Two vacuum cartridges, 19 mm across and 229.8 mm long, sit side by side in the middle of a gripper. Your piece houses them and links the gripper's upper and lower halves.

Origin: centre of the underside, x along the cartridges.

- Below, a lid with an O-ring of 40 mm bore about the origin. Both cartridges suck through it at x = 0. Four M6 screws come up at (±72, ±26).
- Above, at z = 28, a plate. The gripper hangs on it by four M6 screws from above at (±95, ±38), into standard nuts for 8 mm slots. Locating pins of 8 mm stand at (−85, −24) and (85, 24).
- Both cartridges take air at 6 bar at x = −90, from one G1/8 fitting on the side.
- A cover closes each end, with M5 screws at y = ±38.

About 350 N hangs from it. 150 a year.

Two long parallel bores and slots for nuts have the same section from end to end, which is what an extrusion gives. Drilling 19 mm holes 230 mm deep from solid would be slow; here the bores come with the profile and are only reamed, from both ends.

The profile is 100 × 28 mm in 6063-T6, sawn to 230 mm. The bores lie 22 mm apart with 3 mm between them. That keeps both 12 mm suction ports inside the lid's O-ring.

T-slots run at y = ±38, with 8.2 mm mouths and 2.5 mm lips; each hanging screw carries about 90 N. The lower face has the same two slots, which carry nothing here. Between upper and lower slots, 14 mm of metal takes the covers' M5 threads.

One 6 mm hole drilled from the side port runs through the first bore into the second and feeds both cartridges. The finish is anodised.

CAD program (FreeCAD, mm):

```python
"""Ejector body."""

import math
import FreeCAD as App
import Part
from FreeCAD import Vector

UP, DOWN, FRONT, REAR, FAR = Vector(0, 0, 1), Vector(0, 0, -1), Vector(1, 0, 0), Vector(-1, 0, 0), Vector(0, 1, 0)

COARSE = {5: 0.8, 6: 1}
G18 = 9.73
G18_PITCH = 0.907
BODY_HEIGHT = 28
BODY = (230, 100)
SLOT_Y = 38
SLOT_MOUTH = 8.2
EJECTOR, EJECTOR_Y, AIR_X = 19, 11, -90
EJECTOR_LEAD = 0.6
BODY_SCREWS, BODY_DOWELS = [(x, y) for x in (-72, 72) for y in (-26, 26)], [(-85, -24), (85, 24)]
# name, kind, spots, out, diameter, depth; a tapped hole's depth is its thread's
BODY_HOLES = [
    ("suction ports", "drill", [(0, y, 0) for y in (-EJECTOR_Y, EJECTOR_Y)], DOWN, 12, 10),
    ("body screws", "tap", [(*p, 0) for p in BODY_SCREWS], DOWN, 6, 12),
    ("dowels", "ream", [(*p, BODY_HEIGHT) for p in BODY_DOWELS], UP, 8, 5.5),
    ("air port", "tap", [(AIR_X, BODY[1] / 2, BODY_HEIGHT / 2)], FAR, G18, 9),
    ("air gallery", "drill", [(AIR_X, BODY[1] / 2, BODY_HEIGHT / 2)], FAR, 6, BODY[1] / 2 + EJECTOR_Y),
    *(("cover screws", "tap", [(out.x * BODY[0] / 2, y, BODY_HEIGHT / 2) for y in (-SLOT_Y, SLOT_Y)], out, 5, 14) for out in (FRONT, REAR)),
]


def turned(section):
    """Turns a half section of (diameter, z) points about Z."""
    points = [Vector(d / 2, 0, z) for d, z in section]
    face = Part.Face(Part.makePolygon(points + points[:1]))
    return face.revolve(Vector(0, 0, 0), Vector(0, 0, 1), 360)


def tap_drill(d, depth):
    """Core diameter and drilled depth of a tapped hole."""
    pitch = G18_PITCH if d == G18 else COARSE[d]
    return round(d - pitch + 0.001, 1), depth + 2 * pitch


def cut_holes(body, table):
    """Cuts a table of holes into the body."""
    for name, kind, spots, out, d, depth in table:
        section = [(0, 0), (d, 0), (d, -depth)]
        deep = depth
        if kind in ("tap", "ream"):
            d, deep = tap_drill(d, depth) if kind == "tap" else (d - 0.2, depth + 1)
            section += [(d, -depth), (d, -deep)]
        point = d / 2 * math.tan(math.radians(20))
        cutter = turned([*section, (0, -deep - point)])
        for spot in spots:
            place = App.Placement(Vector(*spot), App.Rotation(UP, out))
            body = body.cut(cutter.transformed(place.toMatrix()))
    return body


def rounded_bar(width, height, radius, y, z):
    """A bar as long as the body, centred on y and z, with its long edges rounded."""
    bar = Part.makeBox(BODY[0], width, height, Vector(-BODY[0] / 2, y - width / 2, z - height / 2))
    long_edges = [e for e in bar.Edges if e.BoundBox.XLength > BODY[0] / 2]
    return bar.makeFillet(radius, long_edges)


body = rounded_bar(BODY[1], BODY_HEIGHT, 2, 0, BODY_HEIGHT / 2)

# four T-slots
for y in (-SLOT_Y, SLOT_Y):
    for side in (-1, 1):
        mouth_z = BODY_HEIGHT / 2 + side * (BODY_HEIGHT - 3) / 2
        slot_z = BODY_HEIGHT / 2 + side * (BODY_HEIGHT - 9.5) / 2
        mouth = Part.makeBox(BODY[0], SLOT_MOUTH, 3, Vector(-BODY[0] / 2, y - SLOT_MOUTH / 2, mouth_z - 1.5))
        body = body.cut(mouth)
        body = body.cut(rounded_bar(13.5, 4.5, 1, y, slot_z))

# two reamed bores for ejector cartridges, with a lead at each end
half = BODY[0] / 2
bore = turned([
    (0, -half),
    (EJECTOR + 2 * EJECTOR_LEAD, -half),
    (EJECTOR, -half + EJECTOR_LEAD),
    (EJECTOR, half - EJECTOR_LEAD),
    (EJECTOR + 2 * EJECTOR_LEAD, half),
    (0, half),
])
for y in (-EJECTOR_Y, EJECTOR_Y):
    place = App.Placement(Vector(0, y, BODY_HEIGHT / 2), App.Rotation(Vector(0, 1, 0), -90))
    body = body.cut(bore.transformed(place.toMatrix()))

result = cut_holes(body, BODY_HOLES)
Part.show(result)
```
